A pinion is keyed to a servo motor's shaft and must be kept from sliding off its end. A single M8 screw in the shaft's end is available; a piece is needed between screw and pinion.

- Shaft: 22 mm, with a 6 mm key whose slot in the pinion reaches 13.8 mm from the axis.
- The pinion rests on a shoulder of the shaft, and its other end stands 0.5 mm beyond the shaft's end.
- The pinion's teeth begin at a root circle of 43 mm. They must stay free.
- From the pinion's end to the housing's floor there are 19.5 mm, which must also hold the screw's 8 mm head.
- It runs in grease at 3000 rpm. Spur teeth give no steady thrust.
- 300 a year.

A thick plain washer does the job. It bears on the pinion and not on the shaft, because the pinion stands 0.5 mm proud, so the screw clamps the pinion against the shaft's shoulder.

The outside is 32 mm. That reaches past the key slot at 13.8 mm radius, so the key cannot creep out, and stays well inside the 43 mm root circle. The bore is 9 mm for the M8 screw.

It has to bridge the 22 mm bore under the screw's pull, so I make it 6 mm thick, of C45. With the 8 mm head it takes up 14 of the 19.5 mm. It is turned, drilled and parted off from bar in one go, and its outer edge is chamfered.

CAD program (CadQuery, mm):

```python
"""End washer."""

import cadquery as cq

LEAD_IN = 0.6
CLEAR = {3: 3.4, 4: 4.5, 5: 5.5, 6: 6.6, 8: 9, 10: 11, 12: 13.5}  # ISO 273
END_WASHER = (32, 6)

washer = (
    cq.Workplane("XY")
    .circle(END_WASHER[0] / 2)
    .circle(CLEAR[8] / 2)
    .extrude(END_WASHER[1])
    .faces(">Z")
    .edges(cq.selectors.RadiusNthSelector(-1))
    .chamfer(LEAD_IN)
)

result = washer
```
